A robot arm's cable harness rises through the middle of its shoulder drive, where a hollow steel shaft spins at up to 1,700 rpm. Something that stands still must keep the two apart.

All heights are from the underside of the cap that carries the drive:

- Cap: bore 27 mm, from 0 to 19 mm. Its underside has two M3 threads on a circle of 37 mm and is reached from below.
- Spinning shaft: bore 29 mm, from 21 to 79 mm.
- A pulley's web on its end: bore 28 mm, from 79 to 82 mm. Its screw heads end at 83.7 mm and reach in past the web's edge, to 27.8 mm across.
- The harness is 14 mm thick in its braid. Its plugs must also pass, one at a time, so the way should be as wide as possible.
- The arm turns ±170°, which twists the harness and bends it over both mouths, for years, in a cleanroom machine.

We build 400 robots a year with one each.

The narrowest turning parts are the pulley's screw heads, which leave 27.8 mm between them, and everything inside them is shared between air gap, wall and harness. I give the tube 26.8 mm outside and 24 inside. That leaves 0.5 mm to the screw heads, 0.6 mm to the pulley's web and 1.1 mm to the spinning shaft, with a wall of 1.4 mm.

The tube is 85 mm long, so it ends 1.3 mm above the pulley's screw heads, and the harness comes out above them. The cap's bore guides it with 0.1 mm of play all round. A flange of 45 mm, 2 mm thick, is screwed flat against the cap's underside and keeps it upright.

The harness rubs here whenever the arm turns. Acetal is smooth and slippery, and it is kind to the braid. Both mouths are rounded, by 1.5 mm at the flange and by 0.8 mm at the free end, which is over half of the wall.

It is a plain round part, so it is drilled and turned from bar.

The part in OpenSCAD (millimetres):

```openscad
// Shoulder hollow shaft. Its flange is screwed on at z = 0, the cap's underside.
// It is drawn upside down: the tube runs to z = -85, so the brief's heights count along -z.

$fn = 96;
eps = 0.01;

clear_3 = 3.4;

quill_d = 27;
quill_bore = 24;
quill_length = 85;
quill_circle = 37;
quill_flange_t = 2;
quill_flange_w = 9;
quill_play = 0.2;

outer = (quill_d - quill_play) / 2;
rim = quill_d / 2 + quill_flange_w;


// A quarter turn about (u, v), counterclockwise from the angle start.
function quarter(u, v, radius, start) =
    let (steps = $fn / 4)
    [for (k = [0:steps])
        let (t = start + 90 * k / steps)
        [u + radius * cos(t), v + radius * sin(t)]];


// The free end of a hollow shaft of acetal, which keeps the harness off the spinning shaft.
function quill_tube() = concat(
    quarter(quill_bore / 2 + 0.8, -quill_length + 0.8, 0.8, 180),
    quarter(outer - 0.3, -quill_length + 0.3, 0.3, 270),
    [[outer, 0]]
);


module quill_holes() {
    for (turn = [0, 180])
        rotate([0, 0, turn])
            translate([quill_circle / 2, 0, -eps])
                cylinder(d = clear_3, h = quill_flange_t + 2 * eps);
}


difference() {
    rotate_extrude()
        polygon(concat(
            quarter(quill_bore / 2 + 1.5, quill_flange_t - 1.5, 1.5, 90),
            quill_tube(),
            [[rim, 0]],
            quarter(rim - 0.5, quill_flange_t - 0.5, 0.5, 0)
        ));
    quill_holes();
}
```
